Design the mounting plate for the power electrics at the front of a battery robot's body. It stands on five M4 pillars, 60 mm above the floor, at x, y = 140, -117; 218, -117; 174, 10; 140, 122 and 174, 122, measured from the robot's middle. There is room from x = 126 to 266 and y = -212 to 212, less some space for cables round the edge; a motor lies 3.5 mm below.

It carries eight units, about 0.8 kg in all, each held by an M4 fixing at either end. Body size and fixing distance: two motor drivers 90 × 60, 106; a fuse block 80 × 44, 96; a contactor 48 × 44, 64; a battery combiner 60 × 44, 76; two battery fuses 60 × 24, 76; a control fuse 36 × 14, 52. The plate must lift out with everything on it, through a hatch above that is open from y = -192 to 192. We build 200 a year.

The load is under a kilogram on five supports, so 2 mm 5052 sheet is enough, laser-cut flat with no bends. At 124 × 372 mm with 4 mm corners it leaves 14 mm for cables at the front and 26 mm at each side, and passes the hatch with 6 mm to spare at each side.

The units stand in the order in which the current meets them: battery fuses at one end, then combiner, contactor, fuse block and the two drivers. That keeps the heavy leads from one unit to the next short, except between combiner and contactor: there the current goes through the isolator switch in the lid, by two leads of about a metre each. The small control fuse fits beside the contactor and fuse block.

Their fixings are sixteen 4 mm holes for self-clinching studs. These finish flush underneath, which matters with a motor 3.5 mm below, and the nuts go on from above. The five pillar holes are 4.5 mm and fall in the gaps between units, about 15 mm wide or more, so a driver reaches every pillar screw and the wired plate lifts out whole.

The part in CadQuery (millimetres):

```python
"""Power plate."""

import cadquery as cq

CLEAR = {3: 3.4, 4: 4.5, 5: 5.5, 6: 6.6, 8: 8.5, 10: 10.5}
STUD_HOLE = 4
BOTH = (-1, 1)
TRAY_T = 2
TIER_X = 190
TIER = (124, 372, 4)
PILLARS = [(140, -117), (218, -117), (174, 10), (140, 122), (174, 122)]
DRIVER, FUSE_BLOCK, CONTACTOR, COMBINER = (90, 60, 24), (80, 44, 24), (48, 44, 40), (60, 44, 24)
FUSE, SMALL_FUSE, REGULATOR, RECEIVER = (60, 24, 20), (36, 14, 16), (80, 44, 24), (38, 26, 12)
DEVICE_EAR = 8
DRIVER_YS = (-155, -79)  # track, brush
FUSE_BLOCK_AT, SMALL_FUSE_AT, CONTACTOR_AT, COMBINER_AT, FUSES_AT = (185, -23), (215, 10), (175, 42), (175, 92), [(175, 141), (175, 171)]
REGULATOR_AT, RECEIVER_AT = (-185, 23), (-170, -155)
DEVICES = [  # on the rear plate, on the front plate
    [*[((-TIER_X, -y), DRIVER) for y in DRIVER_YS], (REGULATOR_AT, REGULATOR), (RECEIVER_AT, RECEIVER)],
    [*[((TIER_X, y), DRIVER) for y in DRIVER_YS], (FUSE_BLOCK_AT, FUSE_BLOCK), (SMALL_FUSE_AT, SMALL_FUSE), (CONTACTOR_AT, CONTACTOR), (COMBINER_AT, COMBINER),
     *[(at, FUSE) for at in FUSES_AT]],
]
TIER_STUDS = [[(x + e * (size[0] / 2 + DEVICE_EAR), y) for (x, y), size in devices for e in BOTH] for devices in DEVICES]
k = 1

s = BOTH[k]
width, length, corner = TIER
plate = (
    cq.Workplane("XY")
    .moveTo(s * TIER_X, 0)
    .rect(width, length)
    .extrude(TRAY_T)
    .edges("|Z")
    .fillet(corner)
)
for d, spots in ((CLEAR[4], [(s * x, s * y) for x, y in PILLARS]), (STUD_HOLE, TIER_STUDS[k])):
    holes = cq.Workplane("XY").pushPoints(spots).circle(d / 2).extrude(TRAY_T)
    plate = plate.cut(holes)

result = plate
```
